Each rear corner of our driverless truck carries a safety scanner, hung upside down. I need the plate it hangs from. Dimensions are for the right corner: x from the centreline, y forward from the rear face of the skirt.

- Skirt, outer face: flat at y 0 as far as x 238, then a facet at 22° to a corner at (398, 64.6) rounded to 56, then straight forward at x 398.
- Scanner: centre at (412.7, 31.7), 80 square, facing 45° out to the rear. Its top is 220 above the ground, with four M5 threads at ±22 along its facing direction and ±28 across.
- A guard round it reaches 43 in front of its centre and 46 to each side. Cover it from above.
- A 22 mm post ends at height 220 under (413, 115).
- A side panel begins at y 195.

Scanner and guard weigh 1 kg; allow 50 N for jolts. 300 a year, left and right.

The scanner must keep its angle, so the plate gets a long seam rather than a thick section. Its inner edge follows the skirt's outer face round the corner, with a narrow tail along the facet and an arm forward over the post. Both are welded.

5 mm is enough. The scanner's centre hangs 44 mm beyond the skirt's corner, and 50 N × 44 over a width of 92 gives 2,200 / 383 = 6 MPa.

The outer end is turned 45° and as wide as the guard, so it roofs both guard and scanner without standing out further. Four 5.5 mm holes take the scanner's screws from above. The forward arm stops at y 191, short of the side panel.

It is laser cut from S355. Being flat, the same blank turned over serves the left corner.

The model, in FreeCAD:

```python
"""Scanner plate for the right corner: x from the centreline; the skirt's rear face is at y = -1583; z = 0 is the plate's underside, 220 above the ground."""

import math
import FreeCAD as App
import Part
from FreeCAD import Vector

SIDES = (-1, 1)
CLEAR = {3: 3.4, 4: 4.5, 5: 5.5, 6: 6.6, 8: 9, 10: 11, 12: 13.5, 16: 17.5, 22: 22.5}
LEG_RAIL = (145, 51, 18)  # rolled channel: back, flange, wall
LEG_IN = 372
LEG_T = 16
LEG_X = LEG_IN + LEG_RAIL[1]
LEG_OUT = LEG_X + LEG_T
REAR_FLAT = 238
FACET_ANGLE = 22
CORNER_R = 56
SKIRT_HALF = 398
SKIRT_Y = -1583
SKIRT_FRONT = -1300
SKIRT_CORNER = SKIRT_Y + (SKIRT_HALF - REAR_FLAT) * math.tan(math.radians(FACET_ANGLE))
CORNER_AT = (SKIRT_HALF - CORNER_R, SKIRT_CORNER + CORNER_R * math.tan(math.radians(45 - FACET_ANGLE / 2)))
SCANNER = (80, 80, 60)
SCANNER_OUT = 100
SCANNER_PLATE_T = 5
SCANNER_GUARD_T = 3


def path(corners):
    """Closed lines through corners (u, v), rounded where a corner is (u, v, radius)."""
    points, ends = [Vector(c[0], c[1], 0) for c in corners], []
    for k, (p, c) in enumerate(zip(points, corners)):
        if len(c) < 3:
            ends.append((p, None, p))
            continue
        a = (points[k - 1] - p).normalize()
        b = (points[(k + 1) % len(points)] - p).normalize()
        half = a.getAngle(b) / 2
        middle = p + (a + b).normalize() * (c[2] * (1 / math.sin(half) - 1))
        ends.append((p + a * (c[2] / math.tan(half)), middle, p + b * (c[2] / math.tan(half))))
    edges = []
    for k, (start, middle, end) in enumerate(ends):
        if middle is not None:
            edges.append(Part.Arc(start, middle, end).toShape())
        edges.append(Part.LineSegment(end, ends[(k + 1) % len(ends)][0]).toShape())
    return Part.Wire(edges)


def plate(*corners):
    """A plate with a closed outline, its underside at z = 0."""
    return Part.Face(path(corners)).extrude(Vector(0, 0, SCANNER_PLATE_T))


CORNER = App.Placement(Vector(CORNER_AT[0], CORNER_AT[1], 0), App.Rotation(Vector(0, 0, 1), -45))  # x points out across the corner
# right half of the skirt, from the centreline
SKIRT_RUN = [(0, SKIRT_FRONT), (0, SKIRT_Y), (REAR_FLAT, SKIRT_Y, 13), (SKIRT_HALF, SKIRT_CORNER, CORNER_R), (SKIRT_HALF, SKIRT_FRONT)]


def corner_point(out, across):
    point = CORNER.multVec(Vector(out, across, 0))
    return point.x, point.y


SCANNER_BOLTS = [(SCANNER_OUT + k * 22, s * 28) for k in SIDES for s in SIDES]

far, half = SCANNER_OUT + SCANNER[0] / 2 + SCANNER_GUARD_T, SCANNER[1] / 2 + 6
body = plate((380, -1392), (412, -1392, 6), (LEG_OUT, -1428, 15), (LEG_OUT, -1478, 10), (*corner_point(75, half), 8),
             (*corner_point(far, half), 6), (*corner_point(far, -half), 6),
             (*corner_point(75, -half), 8), (320, -1574, 10), (268, -1586, 5), (260, -1560))
holes = [Part.makeCylinder(CLEAR[5] / 2, SCANNER_PLATE_T, Vector(*corner_point(*h), 0)) for h in SCANNER_BOLTS]

result = body.cut(plate(*SKIRT_RUN)).cut(holes)
Part.show(result)
```
